Needed: 10,000 a year of the plate that closes a servo motor's housing at the rear, carries the rear bearing and bears the encoder. Datum: joint face to the housing z = 0, z outwards, angles from x towards y.

- Housing: bore 70 mm; M4 threads at radius 41, at 58° and every 90°; a 2 mm pin stands out 2.5 mm at x = 0, y = -37.6
- Outline: 80 mm square, corners clear of 10 mm bolt heads on a 90 mm circle
- Bearing 32 x 9 mm, z = -7 to 2, free to slide; a spring washer behind it needs 1.6 mm and pushes with 80 N
- Encoder on the outer face at z = 6.6: pilot bore 20 mm, peg hole 2.5 mm at y = 18, M3 at x = ±26
- Cover: M3 at radius 40.3, at 121° and every 90°; its gasket, bore 69.8 mm, needs centring
- Earth screw M3 inside, radius 26, 300°
- 1.8 mm wires circle inside at radius 26 to 32.4, up to z = -6.2; only the earth wire runs on to its screw, within radius 31.1 from z = -4.5 outwards
- Bearing load 252 N; 95 °C; joint tight to IP65

The bearing must slide, yet not creep round in warm aluminium. I bore its seat to 32.02 mm and cut a groove 1.32 mm deep for a 1.5 mm O-ring. The ring is squeezed by only 0.18 mm, so the washer can still move the bearing.

The plate is die cast in A380, then turned and drilled. Its web is 3 mm thick. Six ribs inside stiffen it, and three of them run into bosses that give the encoder's and the earth's M3 screws their thread. The ring between bearing boss and register is hollow, which saves metal and leaves room for the wires. At the O-ring groove the boss keeps a wall of about 1.9 mm.

The register is 69.98 mm across and 4.5 mm long, with its own O-ring groove. A blind hole takes the pin, so the plate goes on one way only. Counterbores 4.2 mm deep sink the M4 heads below the outer face, and a 2.5 mm lip on that face centres the cover's gasket.

The model, in build123d:

```python
"""Rear shield."""

from math import cos, hypot, radians, sin, tan
from build123d import *

FRAME, NOTCH, NOTCH_R, LOBE_R = 80, 26.7, 39.8, 3  # the notches pass the 10 mm heads of the M6 mounting bolts
HALF = FRAME / 2
TIE_R, TIE_ANGLE = 41, 58  # the M4 screws stand like a pinwheel, one in a lobe of each face
COVER_R, COVER_ANGLE = 40.3, 121  # cover screws, in the other four lobes
LEAD_IN = 0.5
CAST_DRAFT = 1.5
CORE_DRAFT = 5
ROOT_R = 0.6
CLEAR = {3: 3.4, 4: 4.5, 6: 6.6}
FLANGE_T = 9.5
LIP_H, LIP_WALL, REGISTER_PLAY = 4.5, 2.75, 0.02
GLAND_AT = 1
GLAND_W = 2
GLAND_DEPTH = 1.2
REAR_BEARING = (15, 32, 9)
REAR_BEARING_Z = 84
SLIDE_PLAY = 0.02
CREEP_Z = REAR_BEARING_Z + REAR_BEARING[2] / 2
CREEP_DEPTH = 1.32
HOUSING_L = 81.5
HOUSING_END = FLANGE_T + HOUSING_L
REAR_REGISTER = 70
PIN_PLAY = 0.2
DOWEL_D = 2
DOWEL_L = 6
DOWEL_IN = 3.5
DOWEL_R = 37.6
SHIELD_T, SHIELD_BORE, SHIELD_SINK = 6.6, 7.5, 4.2
REAR_WEB, REAR_BOSS_D, REAR_BOSS_Z = 3, 38, 83
COVER_LIP_D, COVER_LIP_H, PILOT_D = 69.5, 2.5, 20
STUD_R, STUD_D, STUD_Z, RIBS, RIB_W = 26, 7, 0.6, 6, 2.5  # tapped bosses and ribs inside
BASE_ANGLES, EARTH_ANGLE = (0, 180), 300
PEG_R, PEG_HOLE, PEG_DEPTH = 18, 2.5, 2  # a peg clocks the encoder base
UP = (Align.CENTER, Align.CENTER, Align.MIN)
DOWN = (Align.CENTER, Align.CENTER, Align.MAX)


def lean(height, angle):
    return height * tan(radians(angle))


def polar(r, angle, z=0.0):
    return Vector(r * cos(radians(angle)), r * sin(radians(angle)), z)


def outline(points, plane=Plane.XZ):
    """A closed polygon; in the default plane, the half section (r, z) of a round piece."""
    with BuildSketch(plane) as sketch:
        with BuildLine():
            Polyline(*points, close=True)
        make_face()
    return sketch.sketch


def drafted(sketch, height, angle):
    """The sketch, which lies square to z, raised by height with walls that lean in by angle."""
    solids = []
    for face in sketch.faces():
        start, way = face.center().Z, 1 if height > 0 else -1
        with BuildPart() as prism:
            extrude(face, amount=abs(height), dir=(0, 0, way))
            draft(prism.faces().filter_by(Axis.Z, reverse=True), Plane((0, 0, start), z_dir=(0, 0, way)), angle)
        solids.append(prism.solid())
    return solids


def corners(part, above):
    """The edges higher than z = above at which two faces meet at an angle."""
    normals = {}
    for face in part.faces():
        for edge in face.edges():
            normals.setdefault(edge, []).append(face.normal_at(edge @ 0.5))
    return [edge for edge, pair in normals.items() if (edge @ 0.5).Z > above and len(pair) == 2 and pair[0].get_angle(pair[1]) > 20]


def frame_outline(inset=0.0):
    """The notched square, drawn in by inset."""
    half, notch, arc = HALF - inset, NOTCH - inset, NOTCH_R - inset
    with BuildSketch() as sketch:
        Circle(arc)
        Rectangle(2 * half, 2 * half, mode=Mode.INTERSECT)
        RectangleRounded(2 * half, 2 * notch, LOBE_R - inset)
        RectangleRounded(2 * notch, 2 * half, LOBE_R - inset)
        fillet([v for v in sketch.vertices() if abs(hypot(v.X, v.Y) - arc) < 1e-4], LOBE_R)
    return sketch.sketch


def register(d, root, way, stock):
    """Half section of a locating lip on z = root, with its O-ring groove and lead-in; with stock, as it is cast."""
    r, floor = (d - REGISTER_PLAY) / 2, d / 2 - GLAND_DEPTH
    turned = [(r, 0), (r, GLAND_AT), (floor, GLAND_AT), (floor, GLAND_AT + GLAND_W), (r, GLAND_AT + GLAND_W), (r, LIP_H - LEAD_IN), (r - LEAD_IN, LIP_H)]
    cast = [(r + 3 * stock, 0), (r + 2.4 * stock, stock), (r + 1.6 * stock, 1.4 * stock), (r + 1.2 * stock, 2.2 * stock), (r + 0.6 * stock, LIP_H)]
    return outline([(x, root + way * h) for x, h in (*(cast if stock else turned), (0, LIP_H), (0, 0))])


def ring_room(boss_d, boss_end, lip_d, lip_end, floor):
    """Half section of the cored ring between a bearing boss and a locating lip."""
    lip = lip_d / 2 - LIP_WALL
    inner = boss_d / 2 + lean(abs(boss_end - floor), CORE_DRAFT / 2)
    outer = lip - lean(abs(lip_end - floor), CORE_DRAFT)
    with BuildSketch(Plane.XZ) as sketch:
        with BuildLine():
            Polyline((boss_d / 2, boss_end), (inner, floor), (outer, floor), (lip, lip_end), (lip, boss_end), close=True)
        make_face()
        fillet([v for v in sketch.vertices() if abs(v.Y - floor) < 1e-6], 1)
    return sketch.sketch


def shield_room():
    """The cored ring inside the rear shield, round its ribs and tapped bosses"""
    floor = SHIELD_T - REAR_WEB
    with BuildPart() as room:
        revolve(ring_room(REAR_BOSS_D, REAR_BOSS_Z - HOUSING_END, REAR_REGISTER, -LIP_H, floor), Axis.Z)
        with BuildSketch(Plane.XY.offset(floor + 0.5), mode=Mode.PRIVATE) as ribs:
            with PolarLocations(STUD_R, RIBS):
                Rectangle((REAR_REGISTER - REAR_BOSS_D) / 2, RIB_W + 0.5)
        add(drafted(ribs.sketch, STUD_Z - floor, 1.5 * CORE_DRAFT), mode=Mode.SUBTRACT)
        with Locations(*[polar(STUD_R, angle, STUD_Z) for angle in (*BASE_ANGLES, EARTH_ANGLE)]):
            Cone(STUD_D / 2, STUD_D / 2 + lean(floor, 1.5 * CORE_DRAFT), floor, align=UP, mode=Mode.SUBTRACT)
        fillet(corners(room.part, STUD_Z + ROOT_R), ROOT_R)
    return room.part


def shield_casting(stock=0.0):
    """The rear shield without bore and holes."""
    lip, top = COVER_LIP_D / 2, SHIELD_T + COVER_LIP_H
    with BuildPart() as casting:
        add(drafted(Pos(0, 0, -stock) * frame_outline(-lean(stock, CAST_DRAFT)), SHIELD_T + stock, CAST_DRAFT))
        Cylinder(REAR_REGISTER / 2 - 2 * LIP_WALL, HOUSING_END - REAR_BOSS_Z, align=DOWN)
        revolve(register(REAR_REGISTER, 0, -1, stock), Axis.Z)
        add(shield_room(), mode=Mode.SUBTRACT)
        revolve(outline([(lip, SHIELD_T), (lip - 0.15, top - LEAD_IN), (lip - 0.15 - LEAD_IN, top), (lip - 2.2, top), (lip - 3, SHIELD_T)]), Axis.Z)
    return casting.part


def shield_bore():
    """(r, z) from the front: the floating bearing's seat, then the encoder's pilot."""
    floor, boss, seat, pilot = SHIELD_T - REAR_WEB, REAR_BOSS_Z - HOUSING_END, (REAR_BEARING[1] + SLIDE_PLAY) / 2, PILOT_D / 2
    return [(seat + LEAD_IN, boss), (seat, boss + LEAD_IN), (seat, floor), (pilot, floor), (pilot, SHIELD_T - LEAD_IN), (pilot + LEAD_IN, SHIELD_T)]


with BuildPart() as shield:
    add(shield_casting())
    revolve(outline([(0, REAR_BOSS_Z - HOUSING_END), *shield_bore(), (0, SHIELD_T)]), Axis.Z, mode=Mode.SUBTRACT)
    with Locations((0, 0, CREEP_Z - HOUSING_END)):
        Cylinder(REAR_BEARING[1] / 2 + CREEP_DEPTH, GLAND_W, mode=Mode.SUBTRACT)
    with Locations((0, -DOWEL_R, 0)):
        Cylinder((DOWEL_D + PIN_PLAY) / 2, DOWEL_L - DOWEL_IN + 0.5, align=UP, mode=Mode.SUBTRACT)
    with Locations((0, 0, SHIELD_T)):
        with Locations((0, PEG_R)):
            Hole(PEG_HOLE / 2, PEG_DEPTH)
        with Locations(*[polar(STUD_R, angle) for angle in (*BASE_ANGLES, EARTH_ANGLE)]):
            Hole(3 / 2)
        with PolarLocations(TIE_R, 4, TIE_ANGLE):
            CounterBoreHole(CLEAR[4] / 2, SHIELD_BORE / 2, SHIELD_SINK)
        with PolarLocations(COVER_R, 4, COVER_ANGLE):
            Hole(3 / 2)

result = shield.part
```
